Close the connector end of a gripper against coolant (IP67) and carry its two M12 connectors, which users tighten hard and tug at.

Positions are (sideways from the centre line, height above the mounting face), in mm.
- Recess in the housing: 2 mm deep, 59.2 wide, from height 11.2 to 59.6, with a tongue in the middle down to 6.4, 15 wide at its foot. The cover must end flush.
- Threads in the housing: M2 at (±24, 14.5) and (±24, 56); M2.5 for the earth screw at (0, 10.3).
- Connectors at (±12.5, 35): 16 mm panel threads with a flat 7 mm from the axis, facing the centre line. Their 21 mm flanges and O-rings bear on the inside.
- Light pipes, 2 mm, at (0, 49), (5, 49) and (10, 49).
- Service opening at (0, 21.5), closed by an M10 x 1 plug with a 4 mm thread.

A foam gasket presses from behind. It runs round the housing's opening, which is 45 wide and reaches from height 14 to 56, and passes inside the screws. 1,500 a year.

The recess sets a plate of 2 mm, cut 0.15 mm smaller all round. Milled aluminium 6061 suits the quantity and the many holes, and anodising protects it from coolant.

A nut tightened hard would turn a connector and shear its solder joints. Each hole is therefore D-shaped, 16.2 mm across with its flat 7.05 mm from the centre, so the plate takes the torque. The flats' corners are rounded at 1.6 mm for the cutter. Between the two flats stands a solid web of 10.9 mm.

Two millimetres would give the M10 x 1 plug only two turns of thread. A boss behind the opening, 14 mm across and 2 mm high, doubles that. It clears the connectors' flanges by 0.9 mm and the lower edge of the housing's opening by 0.5 mm.

Four 2.4 mm holes take the M2 screws, and the earth screw's hole is countersunk. Anodising insulates, so a cover anodised all over would not be earthed: the countersink is masked and stays bare. The housing's designer is asked to mask the M2.5 thread at (0, 10.3) as well, over its whole depth. This screw lies outside the gasket, so it goes in with contact grease on its thread and under its head, which keeps coolant off the bare metal. The light pipes get 2.1 mm holes, in which they are bonded and so sealed. Everything is cut in two set-ups, one from each face.

CAD program (CadQuery, mm):

```python
"""End cover."""

import cadquery as cq


def mirrored(corners):
    """A whole outline from the corners (x, y, radius) of its right half."""
    return corners + [(-x, y, r) for x, y, r in reversed(corners)]


CLEARANCE = {1.6: 1.8, 2: 2.4, 2.5: 2.9, 3: 3.4}  # ISO 273
BOARD_Z = 35
COVER_T = 2
COVER_GAP = 0.15
COVER_SCREWS, EARTH_SCREW = [(24, 56), (-24, 56), (24, 14.5), (-24, 14.5)], (0, 10.3)
PLUG_AT, SOCKET_AT, PANEL_HOLE_D = (12.5, BOARD_Z), (-12.5, BOARD_Z), 16.2  # M12 x 1 to IEC 61076-2-101, M16 panel thread
PLUG_KEY = 0
SOCKET_KEY = 180
PANEL_FLAT, FLAT_PLAY, PANEL_HOLE_R = 7, 0.05, 1.6  # opposite its key, each connector has a flat that sits in a D-shaped hole
LAMPS = [(10, 49), (5, 49), (0, 49)]
LAMP_HOLE_D = 2.1
SERVICE_AT, SERVICE_THREAD, SERVICE_BOSS_D, SERVICE_BOSS_H = (0, 21.5), 10, 14, 2  # M10 x 1


def recess_outline(inset=0):
    """The end cover's outline: it reaches down in the middle for the earth screw."""
    y, low, lobe, r = 29.6 - inset, 11.2 + inset, 6.4 + inset, 3.5 - inset
    return mirrored([(7.5 - 0.3 * inset, lobe, 5 - inset), (14.5 - 0.3 * inset, low, 5 + inset), (y, low, r), (y, 59.6 - inset, r)])


def rounded_plate(corners, thickness):
    plate = cq.Workplane("XY").polyline([c[:2] for c in corners]).close().extrude(thickness)
    for x, y, r in corners:
        plate = plate.edges("|Z").edges(cq.selectors.NearestToPointSelector((x, y, thickness / 2))).fillet(r)
    return plate


def countersink_d(d):
    return round(2.24 * d + 0.15, 1)


def panel_hole(at, key):
    flat = (
        cq.Workplane("XY")
        .center(-PANEL_FLAT - FLAT_PLAY - PANEL_HOLE_D / 2, 0)
        .rect(PANEL_HOLE_D, PANEL_HOLE_D)
        .extrude(COVER_T)
    )
    return (
        cq.Workplane("XY")
        .circle(PANEL_HOLE_D / 2)
        .extrude(COVER_T)
        .cut(flat)
        .edges("|Z")
        .edges("<X")
        .fillet(PANEL_HOLE_R)
        .rotate((0, 0, 0), (0, 0, 1), key)
        .translate((*at, 0))
    )


cover = (
    rounded_plate(recess_outline(COVER_GAP), COVER_T)
    .pushPoints([SERVICE_AT])
    .circle(SERVICE_BOSS_D / 2)
    .extrude(-SERVICE_BOSS_H)
)
cover = (
    cover.faces(">Z")
    .workplane(origin=(0, 0, COVER_T))
    .pushPoints([SERVICE_AT])
    .hole(SERVICE_THREAD)
    .cut(panel_hole(PLUG_AT, PLUG_KEY))
    .cut(panel_hole(SOCKET_AT, SOCKET_KEY))
    .pushPoints(LAMPS)
    .hole(LAMP_HOLE_D)
    .pushPoints(COVER_SCREWS)
    .hole(CLEARANCE[2])
    .pushPoints([EARTH_SCREW])
    .cskHole(CLEARANCE[2.5], countersink_d(2.5), 90)  # masked when anodised: the earth screw needs bare metal
)

result = cover
```
